- Tilting hand of a 20 kg robot; it holds the tool's drive.
- Datum: centre of the tilt axis; x toward the tool, y along the axis.
- At y = −42: reducer output, 68 mm across, eight M5 on a 52 mm circle, peak 156 N m.
- At y = 44: trunnion with a 22 mm spigot and six M3 on 30 mm. A 6 mm cable bundle enters through it.
- At x = 45: tool drive, spigot 82 × 4, four M5 on a 102 mm circle at 45°, 4 mm dowel. Its 60 mm square motor reaches back to x = −55, with plugs behind.
- Rear: 3 mm cover on a foam seal, four M4 on the same circle.
- A cable clip inside the top wall takes an M4 from outside at (−69, 4).
- It swings in a fork 92 mm wide whose root is at x = −113.
- IP54, 400 a year.

The hand is a box round the motor, open at both ends. That suits a sand casting in A356 with one straight core, milled from four sides.

It is 88 mm wide, 2 mm clear of the fork on each side, and runs from x = −97 to 45. With its cover on, the rear edge swings at 109 mm radius and passes the fork's root by just under 4.

The room is off centre: 32 mm toward the reducer, 37 toward the trunnion. The thick wall gives the M5 threads 10 mm of metal under a 2 mm deep pilot; peak torque is 156 / 0.026 / 8 = 750 N a screw. On the other side 7 mm stays free beside the motor for the 6 mm cables.

The trunnion's bore is cut through both walls from the reducer's side, in one set-up with the pilot, so the two lie in line. The room's corners have large radii, which leave metal for the screws at both ends.

The part in CadQuery (millimetres):

```python
"""Tilt body."""

import math
import cadquery as cq

STOCK = 3
LEAD_IN = 0.5
SHEET = 3
PITCH = {3: 0.5, 4: 0.7, 5: 0.8}
CLEARANCE = {4: 4.5}
TILT_HALF, TILT_REAR, TILT_FRONT = 44, -97, 45
TRUNNION_SEAT = 22
CARRIER = 68
SPIGOT, SINK = 82, 4

MIDDLE = (TILT_REAR + TILT_FRONT) / 2
LENGTH = TILT_FRONT - TILT_REAR


def tilt_room(low, high, grow=0):
    """The room inside, from x = low to x = high, with its walls moved out by `grow`."""
    return (
        cq.Workplane("YZ", origin=(low, 2.5, 0))
        .rect(69 + 2 * grow, 70 + 2 * grow)
        .extrude(high - low)
        .edges("|X and <Y").fillet(13 + grow)
        .edges("|X and >Y").fillet(20 + grow)
    )


# skin, drafted both ways from the parting and milled on four sides
outline = cq.Sketch().rect(2 * (TILT_HALF + STOCK), 2 * (TILT_HALF + 1)).vertices().fillet(10)
skin = (
    cq.Workplane("YZ", origin=(MIDDLE, 0, 0))
    .placeSketch(outline)
    .extrude(LENGTH / 2 + STOCK, taper=1)
    .mirror("YZ", (MIDDLE, 0, 0), union=True)
)
milled = cq.Workplane("XY", origin=(MIDDLE, 0, 0)).box(LENGTH, 2 * TILT_HALF, 100)
body = skin.intersect(milled)

# core
body = body.cut(tilt_room(TILT_REAR - STOCK - 1, TILT_FRONT - SINK - 1))
body = body.cut(
    cq.Workplane("YZ", origin=(TILT_FRONT - SINK - 1, 0, 0))
    .circle(SPIGOT / 2 - STOCK)
    .extrude(SINK + STOCK + 2)
)

# carrier pilot
right = cq.Workplane("XZ", origin=(0, -TILT_HALF, 0))
body = body.cut(right.circle(CARRIER / 2).extrude(-2))
body = body.faces("<Y").edges("%CIRCLE").chamfer(LEAD_IN)
body = body.cut(
    cq.Workplane("XZ", origin=(0, -TILT_HALF + 2, 0))
    .polarArray(52 / 2, 22.5, 360, 8)
    .circle(5 / 2)
    .extrude(-14)
)

# trunnion seat, through both walls, in line with the pilot
body = body.cut(cq.Workplane("XZ").circle(TRUNNION_SEAT / 2).extrude(TILT_HALF + 1, both=True))
body = body.faces(">Y").edges("%CIRCLE").chamfer(LEAD_IN)
body = body.cut(
    cq.Workplane("XZ", origin=(0, TILT_HALF, 0))
    .polarArray(30 / 2, 30, 360, 6)
    .circle(3 / 2)
    .extrude(7 + 2.5 * PITCH[3])
)

# reducer pilot
body = body.cut(
    cq.Workplane("YZ", origin=(TILT_FRONT, 0, 0)).circle(SPIGOT / 2).extrude(-(SINK + 2))
)
body = body.faces(">X").edges(cq.selectors.RadiusNthSelector(-1)).chamfer(LEAD_IN)
body = body.cut(
    cq.Workplane("YZ", origin=(TILT_FRONT, 0, 0))
    .polarArray(102 / 2, 45, 360, 4)
    .circle(5 / 2)
    .extrude(-(16 - 5 + 2 * PITCH[5]))
)

# clocks the J6 unit
angle = math.radians(55)
body = body.cut(
    cq.Workplane("YZ", origin=(TILT_FRONT, 0, 0))
    .moveTo(-96 / 2 * math.sin(angle), 96 / 2 * math.cos(angle))
    .circle(4 / 2)
    .extrude(-6)
)

# rear cover: screws and the step for its foam ring
body = body.cut(
    cq.Workplane("YZ", origin=(TILT_REAR, 0, 0))
    .polarArray(102 / 2, 45, 360, 4)
    .circle(4 / 2)
    .extrude(12 - SHEET + 2 * PITCH[4])
)
body = body.cut(tilt_room(TILT_REAR, TILT_REAR + 2, 4))

# from outside, into the cable holder
body = (
    body.copyWorkplane(cq.Workplane("XY", origin=(0, 0, 44.4)))
    .pushPoints([(-69, 4)])
    .cskHole(CLEARANCE[4], 2.25 * 4, 90, depth=10.4)
)

# a drilled dot that faces a line or dot across the joint when the axis stands at zero
body = body.cut(
    cq.Workplane("XY", origin=(0, TILT_HALF - 10, TILT_HALF - 1)).circle(3 / 2).extrude(2.5)
)

result = body
```
